The bed of a 20-tonne press has two long side members, one in front of the uprights and one behind; this is either of them. Take its mid-length and its flat inner face as datum. It rests on two 22 mm pins, 275 mm either side of the middle, which stick out of the uprights and support it up to 48 mm from the inner face. The uprights' flanges stand 2 mm from that face.

Two loose plates, 60 mm wide, lie on top with their centres 53 mm either side of the middle, and each presses down with 49 kN. Cross ribs at 42 mm and spacers at 235 mm join the two members; an M14 bolt runs through each spacer at mid-height. The frame's braces leave 598 mm of length. Quantity: 6,000 a year, for damp workshops.

This is a beam with 49 kN × 222 mm = 10.9 kN m in its middle. A stock S355 channel, 100 x 48 mm with a 5.3 mm web, has a section modulus of about 40 cm³ and bears some 275 MPa. Mild steel would yield. Sawing and jig drilling are all it needs, and it is coated after the bed is welded.

The channel's back faces the uprights. Its web then stands close to the flange that holds the pin, so the pin bends over a short lever. Loading a channel at its web also twists it, which the ribs and spacers on the flat back resist.

I cut it to 590 mm. That leaves 4 mm to the brace at each end and 20 mm of channel beyond the pin's centre. The 15.5 mm bolt holes sit at mid-height, 235 mm out, where bending stress is close to nothing.

The model, in build123d:

```python
"""Bed channel."""

from collections import namedtuple
from build123d import *

Channel = namedtuple("Channel", "width web root toe root_r toe_r")
CHANNEL_H = 100
BED_CHANNEL = Channel(48, 5.3, 10.5, 6.5, 8.5, 4.2)  # GB/T 706 No. 10
CLEAR_WIDTH = 500
M14_HOLE = 15.5
BED_L = 590
SPACER_W = 25
SPACER_PLAY = 2.5
BED_BOLT_X = (CLEAR_WIDTH - SPACER_W) / 2 - SPACER_PLAY
SIDES = (-1, 1)


def channel_section(width, web, root, toe, root_r, toe_r):
    """A channel with its back on x = 0 and its flanges toward +x."""
    half = CHANNEL_H / 2
    with BuildSketch() as section:
        Polygon((0, -half), (width, -half), (width, toe - half), (web, root - half),
                (web, half - root), (width, half - toe), (width, half), (0, half), align=None)
        fillet([v for v in section.vertices() if abs(v.X - web) < 0.01], root_r)
        fillet([v for v in section.vertices() if v.X > width - 0.01 and abs(v.Y) < half - 0.01], toe_r)
    return section.sketch


section = BED_CHANNEL
length = BED_L
hole_d = M14_HOLE
holes = [(s * BED_BOLT_X, 0) for s in SIDES]

with BuildPart() as channel:
    extrude(Plane.YZ * channel_section(*section), length / 2, both=True)
    with BuildSketch(Plane.XZ):
        with Locations(holes):
            Circle(hole_d / 2)
    extrude(amount=-section.web, mode=Mode.SUBTRACT)

result = channel.part
```
